Job: pass the throw of a spring operator, outside a steel plate, to the insulating shaft that works three live contacts inside. One per unit, 200 a year, in SF6.

Datum: the shaft's axis and the plate's inner face. The shaft is a square glass-fibre tube, 40 mm across with 3 mm corners. Two M8 bolts drive and support you, 44 mm either side of the axis on a line square to one of the tube's sides; the steel sleeves round them end 1 mm proud of the plate. On the axis a fixed-centre steel journal, 13.94 mm across, reaches 8 mm past the plate. It turns independently of you.

The spring delivers up to 50 N m, suddenly, through 44° either way. The nearest live rod has its axis 80 mm from the plate, so keep bare metal within 20 mm of the plate.

Bare metal may reach only 20 mm from the plate, yet the tube needs a deeper socket than that. So the whole part is cast epoxy, and only the bolt heads are metal.

A 10 mm flange, 56 × 112 mm, takes the bolts. At 88 mm apart each carries 50,000 / 88 = 570 N, about 7 MPa on the resin. Behind it a 54 mm square socket, 30 mm deep, holds the tube. Its 40.2 mm opening leaves 0.1 mm a side for potting resin. The square shape carries the torque even if the bond should crack; the bond itself sees about 0.5 MPa.

The socket's side stands 17 mm from each bolt's axis, which leaves room for a head and washer. The 8.5 mm bolt holes let the part sit 0.25 mm off the axis. A 14.2 mm hole through the flange would leave the journal only 0.13 mm a side, and the journal could bind in it. So the hole is 15 mm, which leaves 0.53 mm a side.

Casting forms the square socket and the flange together, in one mould.

The model, in OpenSCAD:

```openscad
// Coupling. x runs along the shaft's axis, away from the plate; x = 0 is the flange's face on the sleeves, 1 mm from the plate's inner face.

$fn = 96;

PLAY = 0.2;
JOURNAL_D = 14;
ROCKER_TUBE = 40;
COUPLING_R = 44;
COUPLING_T = 10;
COUPLING_L = 40;
COUPLING_BOLTS = [[0, -COUPLING_R], [0, COUPLING_R]];
eps = 0.01;

// A sketch extruded along x over a span. It is drawn in (y, z).
module slab(span)
    translate([span[0], 0, 0])
        rotate([90, 0, 90])
            linear_extrude(span[1] - span[0])
                children();

module drill(d, span, centres = [[0, 0]])
    slab(span)
        for (c = centres)
            translate(c)
                circle(d = d);

// A rectangle with corner radius r.
module oblong(w, h, r)
    offset(r)
        square([w - 2 * r, h - 2 * r], center = true);

module coupling()
    difference() {
        union() {
            slab([0, COUPLING_T])
                oblong(56, 2 * COUPLING_R + 24, r = 12);
            slab([COUPLING_T - eps, COUPLING_L])
                oblong(54, 54, r = 6);
        }
        slab([COUPLING_T, COUPLING_L + eps])
            oblong(ROCKER_TUBE + PLAY, ROCKER_TUBE + PLAY, r = 3);  // the shaft is potted in
        drill(JOURNAL_D + 1, [-eps, COUPLING_T + eps]);  // clears the journal wherever the bolts let the part sit
        drill(8.5, [-eps, COUPLING_T + eps], COUPLING_BOLTS);
    }

coupling();
```
